- Job: joins the upright column of a rolling therapy stand to its base, so that the two can be parted.
- Datum: the base's top face, on the column's axis.
- Below: a steel plate 160 mm across, with four M8 threads on a 90 mm circle and a well 25 mm wide in its middle.
- In the well stands a gas spring's end, 24 mm across. Its shoulder lies 0.8 mm below the datum; an 18 mm spigot rises from it to 6 mm above. The part must keep the shoulder in the well and let the spigot turn.
- Above: a steel tube, 45 mm outside and 41 inside, permanently fixed. A rubber ring, 40 outside and 20 inside, lies in it on the part.
- Load: 280 N m of bending for seconds, if the drive stalls on a patient's upper arm. It acts fore and aft, midway between the threads.
- Indoors, wiped with disinfectant.
- 300 a year.

The part is a flat disc with holes, so I laser-cut it from S235 plate, which welds readily to the steel tube. It is tumbled to take off sharp edges, and powder-coated after welding.

The middle hole is 18.5 mm. It clears the 18 mm spigot by 0.25 mm all round, and still overlaps the 24 mm shoulder by up to 2.75 mm, so bolting the column down shuts the spring in. At 6 mm thick the plate ends level with the spigot, and the rubber ring lies flat.

Four 9 mm holes on the 90 mm circle pass the M8 bolts. A diameter of 120 mm leaves 15 mm from each hole's centre to the rim. The plate is too thin to tip stiffly about that rim: the tube's pressed edge bears through it on the base. From that edge the two far bolts lie 54.3 mm away, so 280 N m pulls each with about 2.6 kN. Over the 22.5 mm from bolt to tube, on a strip about 45 mm wide, that bends the plate with some 215 MPa. S235 yields at 235 MPa, so the plate holds, but with only 9% in hand.

The model, in CadQuery:

```python
"""Column flange."""

import cadquery as cq

FLANGE_D = 120
FLANGE_T = 6
FLANGE_PCD = 90
SPRING_D = 18
SPRING_HOLE = SPRING_D + 0.5

CLEAR = {3: 3.4, 4: 4.5, 5: 5.5, 6: 6.6, 8: 9}

result = (
    cq.Workplane("XY")
    .circle(FLANGE_D / 2)
    .circle(SPRING_HOLE / 2)
    .extrude(FLANGE_T)
    .faces(">Z")
    .workplane(origin=(0, 0, FLANGE_T))
    .polarArray(FLANGE_PCD / 2, 45, 360, 4)
    .hole(CLEAR[8])
)
```
